A robot's head of about 2 kg nods ±30° between two side pieces, each turning on a fixed pin; one is driven through a gear with up to 4 N m, and the other carries the stop. From the tilt axis, and outward from the fixed yoke's face: an 8 × 16 × 5 mm bearing lies 4 to 9 mm out; the driven side has an 8 mm wide plastic gear, 4 to 12 mm out, with a 38 mm bore, four M3 screws on a 46 mm circle and a 4 mm dowel 23 mm below the axis; the other side has a 5 mm stop pin 36 mm behind the axis. At both sides, 16 mm out, the camera bar is held by M3 screws 48 mm ahead, 7 above and below the axis, and the rear cover by one 72 mm behind. Forty are needed a year.

I give every piece the holes for both the gear and the stop pin. One part then serves left and right, 40 alike.

It is milled from 6061-T6: an 8 mm plate with a boss on its inner side. The boss does two jobs in the same 8 mm of width. Outside, at 37.96 mm, it centres the gear; inside, it holds the bearing, so the bearing sits within the gear's own width, close to the yoke.

The gear's torque goes through the dowel: 4 N m at 23 mm is 174 N. The screws need press the plastic only lightly. The stop pin sees 4 N m at 36 mm, or 111 N, and is pressed through the full 8 mm.

Round the axis the plate is a disc of radius 28, to hold the gear's screws. Its arms are 24 mm high, with M3 threads 8 mm deep in their ends, and 2.5 mm of metal on each side of a thread.

The part in CadQuery (millimetres):

```python
"""Head side. Turns on a tilt pin; z points outward from the plate's inner face, which lies 12 out from the yoke's face, and x forward. On the driven side y points down."""

import cadquery as cq

PITCH_OF = {2: 0.4, 2.5: 0.45, 3: 0.5, 4: 0.7, 5: 0.8, 6: 1, 8: 1.25}
SLIP = 0.04  # taken off a spigot
PRESS = 0.02  # taken off the reamed hole of a dowel
LEAD = 0.5  # lead-in chamfer
BEARINGS = {"695": (5, 13, 4), "688": (8, 16, 5), "6901": (12, 24, 6), "6002": (15, 32, 9), "6703": (17, 23, 4), "6705": (25, 32, 4), "6806": (30, 42, 7), "6807": (35, 47, 7)}
PRESSED_OUTSIDE = ("688", "6807")  # a bearing is pressed by one ring only, and so keeps its play: these by the outer, the others by the inner
SEATS = {number: d - (0.02 if d > 30 else 0.01) if number in PRESSED_OUTSIDE else d + 0.01 for number, (_, d, _) in BEARINGS.items()}  # M7 to N7, or H7
GEAR_W = 8
GEAR_BORE = 38
GEAR_BOLTS = 46
DOWEL = 4
TILT_STOP_R = 36
TILT_STOP_PIN = 5
SIDE_T, SIDE_R, SIDE_H, SIDE_FRONT, SIDE_BACK = 8, 28, 24, 48, 72


def tapped(points, m, face, depth):
    """Blind threads along x from the face; a negative depth runs towards -x."""
    plane = cq.Workplane("YZ", origin=(face, 0, 0)).pushPoints(points)
    drill = depth + (3 if depth > 0 else -3) * PITCH_OF[m]
    threads = plane.circle(m / 2).extrude(depth)
    return threads.union(plane.circle((m - PITCH_OF[m]) / 2).extrude(drill))


def seat(d, face, floor):
    """A bore that fits, with a lead-in at its face."""
    lead = LEAD if floor > face else -LEAD
    return (
        cq.Workplane("XZ")
        .polyline([(0, face), (d / 2 + LEAD, face), (d / 2, face + lead), (d / 2, floor), (0, floor)])
        .close()
        .revolve(360, (0, 0, 0), (0, 1, 0))
    )


part = (
    cq.Workplane("XY")
    .center((SIDE_FRONT - SIDE_BACK) / 2, 0)
    .rect(SIDE_FRONT + SIDE_BACK, SIDE_H)
    .extrude(SIDE_T)
    .union(cq.Workplane("XY").circle(SIDE_R).extrude(SIDE_T))
    .edges("|Z and (not (<X or >X))")
    .fillet(6)
    .union(cq.Workplane("XY").circle((GEAR_BORE - SLIP) / 2).extrude(-GEAR_W))
)

part = (
    part.faces(">Z")
    .workplane(origin=(0, 0, 0))
    .pushPoints([(0, 0)])
    .hole(13)
    .polarArray(GEAR_BOLTS / 2, 45, 360, 4)
    .hole(3)
    .pushPoints([(0, GEAR_BOLTS / 2)])
    .hole(DOWEL - PRESS)
    .pushPoints([(-TILT_STOP_R, 0)])
    .hole(TILT_STOP_PIN - PRESS)
)

result = (
    part.cut(seat(SEATS["688"], -GEAR_W, 5 - GEAR_W))
    .cut(tapped([(s * 7, SIDE_T / 2) for s in (-1, 1)], 3, SIDE_FRONT, -8))
    .cut(tapped([(0, SIDE_T / 2)], 3, -SIDE_BACK, 8))
)
```
